Two equal tanks stand side by side on a shelf behind a tracked fogging machine. They hold disinfectant or plant-protection liquid, which air pressure pushes out.

- At least 6 litres each.
- 0.4 bar inside, at most.
- Room for each: from 8 to 210 mm off the machine's middle plane, 160 mm front to rear, 400 mm high.
- On the side that faces the other tank, two connecting tees plug in through rubber grommets. The grommets need 20 mm holes, centred 49 and 301 mm above the shelf.
- On top, a threaded polyethylene neck with a 50 mm spigot is to be welded in.
- Webbing straps hold the tanks down; sun and knocks are normal.
- 120 tanks a year, and about €3,000 for tooling.

Pressure and tooling money decide this one. A blow mould costs too much for 120 a year. A box welded from sheet needs no mould, but its 180 mm flat wall would bend with 0.04 × 180² / 12 = 108 N mm per mm, or 26 MPa at 5 mm thick: more than polyethylene bears.

So the tank is rotationally moulded HDPE, 144 × 190 × 350 mm, with 60 mm upright corners and 36 mm edges above and below. The wall's mean distance from the tank's axis is then 86 mm and its least 70 mm, so the bending falls to about 0.04 × (86² − 70²) / 2 = 50 N mm per mm, or 12 MPa in the 5 mm wall. Bulging in hot sun is to be tested.

It holds about 7 litres. One mould makes both tanks, since the second is the first turned half round. The 50 mm neck opening and the two 20 mm side holes are cut afterwards, which keeps the mould plain.

The part in build123d (millimetres):

```python
"""Tank. The origin is the middle of its underside, on the shelf and 105 mm off the machine's middle plane; +y points to the other tank."""

from build123d import *

TANK = (144, 190, 350)
TANK_R = 60
TANK_EDGE_R = 36
TANK_T = 5
NECK_SPIGOT = 50
LINK_HOLE = 20
LINK_Z = (49, 301)


def tank_body(inset=0):
    with BuildPart() as body:
        with BuildSketch(Plane.XY.offset(inset)):
            RectangleRounded(TANK[0] - 2 * inset, TANK[1] - 2 * inset, TANK_R - inset)
        extrude(amount=TANK[2] - 2 * inset)
        fillet(body.edges().group_by(Axis.Z)[0] + body.edges().group_by(Axis.Z)[-1], TANK_EDGE_R - inset)
    return body.part


with BuildPart() as tank:
    add(tank_body())
    add(tank_body(TANK_T), mode=Mode.SUBTRACT)
    with Locations((0, 0, TANK[2])):
        Hole(NECK_SPIGOT / 2, 2 * TANK_T)
    with Locations(*[(0, TANK[1] / 2, z) for z in LINK_Z]):
        Cylinder(LINK_HOLE / 2, 4 * TANK_T, rotation=(90, 0, 0), mode=Mode.SUBTRACT)

result = tank.part
```
